- Body of a fanless servo motor, IP64: holds the stator against 22 N m and sheds its heat. 3,000 a year.
- Datum: front end, mm rearward; angles from +x, y up. Rear end at 184.
- Stator: steel, 125 across, from 65 to 125; a nose 5.6 wide reaches radius 65 at 293°.
- Lead duct 5.7 wide past the stator at 203°, out to radius 66.3.
- Front shield: spigot 133.99 x 9; four M5 screws on a 146 circle from 57°, 13 deep.
- Rear shield: bears at 174; spigot 123.99 x 3.5 ahead of that, rim 128 behind; four ears 8 wide, M4 on a 137 circle from 57°.
- Cover: lip 133.8 x 1.5; four M5 on a 149 circle from 32°.
- Two connectors on top, at x -25 / 154.5 and x 25 / 161: M3 screws 20 apart, lead holes 18.
- M10 bolt seats, 20 across, on a 165 circle at 45°, must stay reachable from behind.

The section hardly changes over 184 mm, so I extrude it in 6063-T6, which conducts heat well and needs no draft. The 142 square has a recess in each corner. Its faces stand 47 from the axis, 11.3 from the bolt's centre, so a 20 mm seat clears.

Four channels 6 wide come with the extrusion: one takes the duct, one the stator's nose.

The 122 bore is opened from both ends. A 124.9 bore shrinks onto the stator and stops at a shoulder at 125. The shrink fades when hot, so the stator is also bonded, and the nose backs it up.

Seats of 134 at each end leave 4 mm of wall at the flats. The rear one ends in a floor at 174, with 9 mm pockets for the ears, and a 124 H7 bore ahead of it centres the rear shield. End screw holes are blind, so no water follows the threads. The outside is painted, but the faces on which shields, cover and connectors bear stay bare, since these are earthed through the housing.

The model, in build123d:

```python
"""Housing. z = 0 is the front end, and the rear lies toward -z.

SEAM_Z, STACK_Z, STACK_END_Z and the connectors' z count from the motor's flange face, 17 ahead of the front end.
"""

import math
from build123d import *

LEAD_IN = 0.5  # radial width of the chamfers in the bores
FRAME = 142  # across the flats, and across the floors of the corner recesses
RIB = 47  # from the axis to the faces of the corner recesses
RIB_CHAMFER = 4
OUTLINE_R = 1
SEAM_Z = -17  # front shield to housing
SHIELD_CIRCLE, SHIELD_ANGLE = 146, 57  # the front shield's screws
PITCH = {3: 0.5, 4: 0.7, 5: 0.8, 6: 1, 12: 1, 20: 1.5}
SEAT_D = 134  # the housing's seat at each end
HOUSING_L = 184
EXTRUDED_BORE = 122
SHIELD_TAP, SHIELD_DRILL = 15, 18  # blind, so that no water gets in along the screws
CHANNEL_ANGLE, CHANNEL_W, CHANNEL_R = 203, 6, 66.5  # way of the brake leads past the stack
STATOR_BORE = 124.9  # shrink fit
FRONT_SEAT_L, REAR_SEAT_L = 9.5, 10
REGISTER_D, REGISTER_L = 124, 54  # centres the rear shield, and keeps air round the coil ends
EAR_CIRCLE, EAR_POCKET_W, EAR_TAP, EAR_DRILL = 137, 9, 10, 12.5
COVER_CIRCLE, COVER_ANGLE, COVER_TAP, COVER_DRILL = 149, 32, 14, 17
POWER_AT, SIGNAL_AT = (-25, -171.5), (25, -178)  # x and z of the connectors
LEAD_HOLE, FOOT_TAP, FOOT_DRILL = 18, 6.2, 7.2
STACK_Z = -82
STACK_L = 60
STACK_END_Z = STACK_Z - STACK_L
FOOT_PITCH = 20


def polar(radius, angle):
    return radius * math.cos(math.radians(angle)), radius * math.sin(math.radians(angle))


def circle_of(diameter, first, count=4):
    return [polar(diameter / 2, first + k * 360 / count) for k in range(count)]


SHIELD_HOLES = circle_of(SHIELD_CIRCLE, SHIELD_ANGLE)
EAR_HOLES = circle_of(EAR_CIRCLE, SHIELD_ANGLE)
COVER_HOLES = circle_of(COVER_CIRCLE, COVER_ANGLE)
FOOT_HOLES = [(sx * FOOT_PITCH / 2, sy * FOOT_PITCH / 2) for sx, sy in ((1, 1), (-1, 1), (-1, -1), (1, -1))]


def half_section(*corners):
    """Half of a round piece's section, from (radius, z) or (radius, z, corner radius)."""
    with BuildSketch(Plane.XZ) as section:
        Polygon(*[c[:2] for c in corners], align=None)
        for r, z, size in (c for c in corners if len(c) == 3):
            fillet(section.vertices().sort_by_distance((r, z, 0))[0], size)
    return section.sketch


def outline_corners(inset=0):
    """The body's outline: a square with a stepped recess at each corner."""
    half, rib = FRAME / 2 - inset, RIB - inset
    floor, cut = half * math.sqrt(2) - rib, RIB_CHAMFER - inset * (2 - math.sqrt(2))
    eighth = [(half, rib - cut), (half - cut, rib), (floor, rib)]
    quarter = eighth + [(y, x) for x, y in reversed(eighth)]
    return [(x * c - y * s, x * s + y * c) for c, s in ((1, 0), (0, 1), (-1, 0), (0, -1)) for x, y in quarter]


def outline(z, inset=0):
    with BuildSketch(Plane.XY.offset(z)) as sketch:
        Polygon(*outline_corners(inset), align=None)
        fillet(sketch.vertices(), OUTLINE_R)
    return sketch.sketch


def drilled(d, depth):
    """A blind hole that ends in the drill's point, from z = 0 down."""
    with BuildPart() as hole:
        revolve(half_section((0, 0), (d / 2, 0), (d / 2, -depth), (0, -depth - 0.18 * d)), Axis.Z)
    return hole.part


def tapped(d, tap_depth, drill_depth):
    with BuildPart() as hole:
        add(drilled(d - PITCH[d], drill_depth))
        Cylinder(d / 2, tap_depth, align=(Align.CENTER, Align.CENTER, Align.MAX))
    return hole.part


def housing_section():
    """The extruded section."""
    with BuildSketch() as section:
        add(outline(0))
        Circle(EXTRUDED_BORE / 2, mode=Mode.SUBTRACT)
        with PolarLocations(CHANNEL_R, 4, CHANNEL_ANGLE):
            RectangleRounded(2 * CHANNEL_W, CHANNEL_W, 1.5, align=(Align.MAX, Align.CENTER), mode=Mode.SUBTRACT)
    return section.sketch


end, seat = -HOUSING_L, SEAT_D / 2
shoulder = STACK_END_Z - SEAM_Z
with BuildPart() as housing:
    extrude(housing_section(), amount=HOUSING_L, dir=(0, 0, -1))
    revolve(half_section((0, 0), (seat + LEAD_IN, 0), (seat, -3 * LEAD_IN), (seat, -FRONT_SEAT_L), (STATOR_BORE / 2 + LEAD_IN, -FRONT_SEAT_L),
                         (STATOR_BORE / 2, -FRONT_SEAT_L - 3 * LEAD_IN), (STATOR_BORE / 2, shoulder), (0, shoulder)), Axis.Z, mode=Mode.SUBTRACT)
    revolve(half_section((0, end), (seat + LEAD_IN, end), (seat, end + LEAD_IN), (seat, end + REAR_SEAT_L), (REGISTER_D / 2 + LEAD_IN, end + REAR_SEAT_L),
                         (REGISTER_D / 2, end + REAR_SEAT_L + LEAD_IN), (REGISTER_D / 2, end + REGISTER_L), (0, end + REGISTER_L)), Axis.Z, mode=Mode.SUBTRACT)
    with Locations(*SHIELD_HOLES):
        add(tapped(5, SHIELD_TAP, SHIELD_DRILL), mode=Mode.SUBTRACT)
    with BuildSketch(Plane.XY.offset(end)):  # pockets for the rear shield's ears
        with PolarLocations(EAR_CIRCLE / 2 - EAR_POCKET_W / 2, 4, SHIELD_ANGLE):
            SlotCenterToCenter(EAR_POCKET_W, EAR_POCKET_W)
    extrude(amount=REAR_SEAT_L, mode=Mode.SUBTRACT)
    with Locations(*[Location((x, y, end + REAR_SEAT_L), (180, 0, 0)) for x, y in EAR_HOLES]):
        add(tapped(4, EAR_TAP, EAR_DRILL), mode=Mode.SUBTRACT)
    with Locations(*[Location((x, y, end), (180, 0, 0)) for x, y in COVER_HOLES]):
        add(tapped(5, COVER_TAP, COVER_DRILL), mode=Mode.SUBTRACT)
    with Locations(*[Location((x, FRAME / 2, z - SEAM_Z), (-90, 0, 0)) for x, z in (POWER_AT, SIGNAL_AT)]):
        Cylinder(LEAD_HOLE / 2, FRAME / 4, align=(Align.CENTER, Align.CENTER, Align.MAX), mode=Mode.SUBTRACT)
        with Locations(*FOOT_HOLES):
            add(tapped(3, FOOT_TAP, FOOT_DRILL), mode=Mode.SUBTRACT)

result = housing.part
```
